This end plate bolts a small servo motor to its machine and holds the output-side bearing. Datum: mounting face and shaft axis; depths run into the motor, positions are (across, up) in mm, with across to the right as seen from the motor.

- Machine: flat face, 50 H7 bore entered by 3 mm, four M5 on a 70 circle.
- Bearing: 35 outside, from depth 6 to 17, free to slide. A spring washer needs 1 mm ahead of it. Radial load 258 N.
- Shaft: 15 across here. Leave a seat for an optional 15 × 30 seal.
- Motor body: 60 square with a flute at each corner for the M5 heads, front face at 6.5, bore 56. M3 threads at (26, 16.2) and every quarter turn from there. A 2 mm dowel at (27.7, −11.5) stands out 2.5.
- Winding: starts at 15.2, with a central hole of 40.2 that narrows to 35.8 at 17.6.
- A cable guide is held by one M3 at depth 11, on a flat 27.2 above the axis.
- 10,000 a year.

The plate has seats on both sides and much air between them, so I die-cast it in A380 and machine only what must fit.

The bearing seat is 35.01 mm, which lets the ring slide, and runs from 5 to 17 mm to include the washer's 1 mm. Its hub is 39 mm outside. That leaves a 2 mm wall and, with the hub's draft, about 0.45 mm to the winding. At 258 N the seat pressure is 258 / (35 × 11) = 0.7 MPa.

A 55.94 mm spigot enters the motor body by 8 mm and stops 0.7 mm short of the winding. The M3 heads sink 4 mm into the mounting face so that it sits flat on the machine.

Recesses in front and pockets behind leave a 2.5 mm web with 1.5 mm ribs, eight in front and seven behind, which avoids a thick casting. Where the eighth would be, a 6 mm lug stays solid under the cable guide's thread. The seal seat is 30 mm across and 7 mm deep, because the DIN 3760 seal is 7 mm wide: in a seat of 5.5 mm it would stand 1.5 mm out of the front. That leaves a 1 mm wall between the seal and the spring washer, so press the seal in only until it is flush.

The part in build123d (millimetres):

```python
"""Front flange."""

import math
from build123d import *

FRAME = 60
FLANGE_T, FLANGE_CORNER = 6.5, 4
STOCK = 0.5  # on cast faces that are machined
LEAD_IN = 0.5
CAST_R = 0.8
SPIGOT_PLAY = 0.06
M3, M3_CLEAR, M3_BORE, M3_TAP = 3, 3.4, 5.8, 2.5
M5_CLEAR = 5.5
FRONT_HEAD_DEPTH = 4
LOBE_A = 26
LOBE_B = 16.2
TIE_SCREWS = [(LOBE_A, LOBE_B), (-LOBE_B, LOBE_A), (-LOBE_A, -LOBE_B), (LOBE_B, -LOBE_A)]
FRONT_DOWEL = (27.7, -11.5)
DOWEL_CLEAR = 2.1
DOWEL_ROOM = 3
PILOT_D, PILOT_H, BOLT_CIRCLE, BOLT_SINK = 50, 3, 70, 6.3
BOLT = BOLT_CIRCLE / 2 * math.cos(math.radians(45))
BOLTS = [(i * BOLT, j * BOLT) for i in (1, -1) for j in (1, -1)]
RECESS_IN, RECESS_OUT, RECESS_DEPTH = 35, 46.5, 4.5
RIBS, RIB_W = 8, 1.5
SEAL_D, SEAL_STOP, SHAFT_HOLE = 30, 4, 16.5  # seat for an optional DIN 3760 seal 15 x 30 x 7, flush with the pilot
FRONT_BEARING, FRONT_BEARING_X = (15, 21.4, 35, 11), 6  # 6202: bore, inner ring, outside, width; it slides in its seat
WAVE_GAP = 1
FRONT_SEAT_X, COLLAR_X = FRONT_BEARING_X - WAVE_GAP, FRONT_BEARING_X + FRONT_BEARING[3]
FRONT_HUB_D, FRONT_HUB_END, FRONT_SPIGOT_END = 39, COLLAR_X, 14.5
FRONT_POCKET_IN, FRONT_POCKET_OUT, FRONT_WEB_END, GLAND_LUG_W = 40.6, 51.5, 4, 6
STATOR_D = 56
JOURNAL_FIT = 0.01
GLAND_SEAT = 27.2
GLAND_SCREW_X = 11
GLAND_THREAD, GLAND_DRILL = 5.7, 6.7
ON = (Align.CENTER, Align.CENTER, Align.MIN)
UNDER = (Align.CENTER, Align.CENTER, Align.MAX)


def half_section(points):
    """A closed outline of (radius, z), to revolve about Z; a third number rounds that corner."""
    with BuildSketch(Plane.XZ) as section:
        Polygon(*[p[:2] for p in points], align=None)
        for r, z, radius in (p for p in points if len(p) == 3):
            fillet(section.vertices().sort_by_distance((r, z, 0))[0], radius)
    return section.sketch


def drilled(depth, d, drill_depth, drill_d):
    """A blind tapped hole that runs from z = 0 down, with the drill's run-out and point."""
    point = drill_d / 2 * math.tan(math.radians(20))
    with BuildPart() as hole:
        revolve(half_section([(0, 0), (d / 2, 0), (d / 2, -depth), (drill_d / 2, -depth), (drill_d / 2, -drill_depth), (0, -drill_depth - point)]), Axis.Z)
    return hole.part


def drafted(sketch, start, depth, angle, radius=CAST_R):
    """Bodies or pockets that taper away from z = start and end in a radius; a negative depth runs down."""
    plane = Plane.XY.offset(start)
    bodies = []
    for face in sketch.faces():
        with BuildPart() as body:
            extrude(plane * face, amount=abs(depth), dir=(0, 0, 1))
            draft(body.faces().sort_by(Axis.Z)[1:-1], plane, angle)
            if radius:
                fillet(body.edges().group_by(Axis.Z)[-1], radius)
            if depth < 0:
                mirror(about=plane, mode=Mode.REPLACE)
        bodies.append(body.part.solid())
    return Compound(bodies)


def ribbed_ring(inner, outer, turn=0, lug=0, corner=1.6):
    """The fields between the ribs of an end shield."""
    with BuildSketch() as fields:
        Circle(outer / 2)
        Circle(inner / 2, mode=Mode.SUBTRACT)
        with PolarLocations((inner + outer) / 4, RIBS, start_angle=turn):
            Rectangle(outer / 3, RIB_W, mode=Mode.SUBTRACT)
        if lug:
            Rectangle(lug, outer, align=(Align.CENTER, Align.MIN), mode=Mode.SUBTRACT)
        fillet(fields.vertices(), corner)
    return fields.sketch


def flange_casting():
    parting = FLANGE_T + STOCK
    with BuildSketch() as plate:
        RectangleRounded(FRAME, FRAME, FLANGE_CORNER)
    with BuildPart() as casting:
        add(drafted(plate.sketch, parting, -FLANGE_T - 2 * STOCK, 1.8, 0))
        pilot, spigot, hub = PILOT_D / 2 + STOCK, STATOR_D / 2 + STOCK, FRONT_HUB_D / 2
        revolve(half_section([(0, -PILOT_H), (pilot, -PILOT_H), (pilot + 0.2, -STOCK, CAST_R), (spigot + 1, -STOCK), (spigot + 1, parting), (spigot + 0.3, parting, 0.6), (spigot, FRONT_SPIGOT_END),
                              (hub + 0.2, FRONT_SPIGOT_END), (hub, FRONT_HUB_END), (0, FRONT_HUB_END)]), Axis.Z)
        seal, seat, hole, floor = SEAL_D / 2 - 0.3, FRONT_BEARING[2] / 2 - 0.3, SHAFT_HOLE / 2 - STOCK, FRONT_SEAT_X + 0.3
        revolve(half_section([(0, -PILOT_H), (seal, -PILOT_H), (seal - 0.4, SEAL_STOP - 0.3, 0.5), (hole - 0.3, SEAL_STOP - 0.3), (hole, floor),
                              (seat - 0.65, floor, 0.6), (seat, FRONT_HUB_END), (0, FRONT_HUB_END)]), Axis.Z, mode=Mode.SUBTRACT)
        add(drafted(ribbed_ring(RECESS_IN, RECESS_OUT, 180 / RIBS, corner=1), -PILOT_H, RECESS_DEPTH, 4.5, 0.5), mode=Mode.SUBTRACT)
        add(drafted(ribbed_ring(FRONT_POCKET_IN, FRONT_POCKET_OUT, lug=GLAND_LUG_W), FRONT_SPIGOT_END, FRONT_WEB_END - FRONT_SPIGOT_END, 3), mode=Mode.SUBTRACT)
        with Locations(*[(*p, -STOCK) for p in BOLTS]):
            Cone(2.45, 2, parting + STOCK, align=ON, mode=Mode.SUBTRACT)
        with Locations(*[(*p, -STOCK) for p in TIE_SCREWS]):
            Cone(2.55, 2.2, FRONT_HEAD_DEPTH, align=ON, mode=Mode.SUBTRACT)
    return casting.part


FLANGE_FRONT = [(PILOT_D / 2 - 0.3, -PILOT_H), (PILOT_D / 2, -PILOT_H + 0.3), (PILOT_D / 2, 0)]
FLANGE_SEAL = [(SEAL_D / 2 + LEAD_IN, -PILOT_H), (SEAL_D / 2, -PILOT_H + LEAD_IN), (SEAL_D / 2, SEAL_STOP)]
FLANGE_SPIGOT = [((STATOR_D - SPIGOT_PLAY) / 2 - LEAD_IN, FRONT_SPIGOT_END), ((STATOR_D - SPIGOT_PLAY) / 2, FRONT_SPIGOT_END - LEAD_IN), ((STATOR_D - SPIGOT_PLAY) / 2, FLANGE_T)]
SLIDE_R = (FRONT_BEARING[2] + JOURNAL_FIT) / 2
FLANGE_BORE = [(SLIDE_R + LEAD_IN, FRONT_HUB_END), (SLIDE_R, FRONT_HUB_END - LEAD_IN), (SLIDE_R, FRONT_SEAT_X), (SHAFT_HOLE / 2, FRONT_SEAT_X), (SHAFT_HOLE / 2, SEAL_STOP)]

with BuildPart() as flange:
    add(flange_casting())
    revolve(half_section([*FLANGE_FRONT, (FRAME, 0), (FRAME, -PILOT_H)]), Axis.Z, mode=Mode.SUBTRACT)
    revolve(half_section([*FLANGE_SPIGOT, (FRAME, FLANGE_T), (FRAME, FRONT_SPIGOT_END)]), Axis.Z, mode=Mode.SUBTRACT)
    revolve(half_section([(0, FRONT_HUB_END), *FLANGE_BORE, *FLANGE_SEAL[::-1], (0, -PILOT_H)]), Axis.Z, mode=Mode.SUBTRACT)
    with Locations(*[Location((*p, 0), (180, 0, 0)) for p in BOLTS]):
        CounterSinkHole(M5_CLEAR / 2, BOLT_SINK / 2, FLANGE_T + 1, 90)
    with Locations(*[Location((*p, 0), (180, 0, 0)) for p in TIE_SCREWS]):
        CounterBoreHole(M3_CLEAR / 2, M3_BORE / 2, FRONT_HEAD_DEPTH, FLANGE_T + 1)
    with Locations((*FRONT_DOWEL, FLANGE_T)):
        Cylinder(DOWEL_CLEAR / 2, DOWEL_ROOM, align=UNDER, mode=Mode.SUBTRACT)
    # Seat and thread for the lead gland
    with Locations((0, GLAND_SEAT, FLANGE_T)):
        Box(FRAME / 2, 5, FRONT_SPIGOT_END, align=(Align.CENTER, Align.MIN, Align.MIN), mode=Mode.SUBTRACT)
    with Locations(Location((0, GLAND_SEAT, GLAND_SCREW_X), (-90, 0, 0))):
        add(drilled(GLAND_THREAD, M3, GLAND_DRILL, M3_TAP), mode=Mode.SUBTRACT)

result = flange.part
```
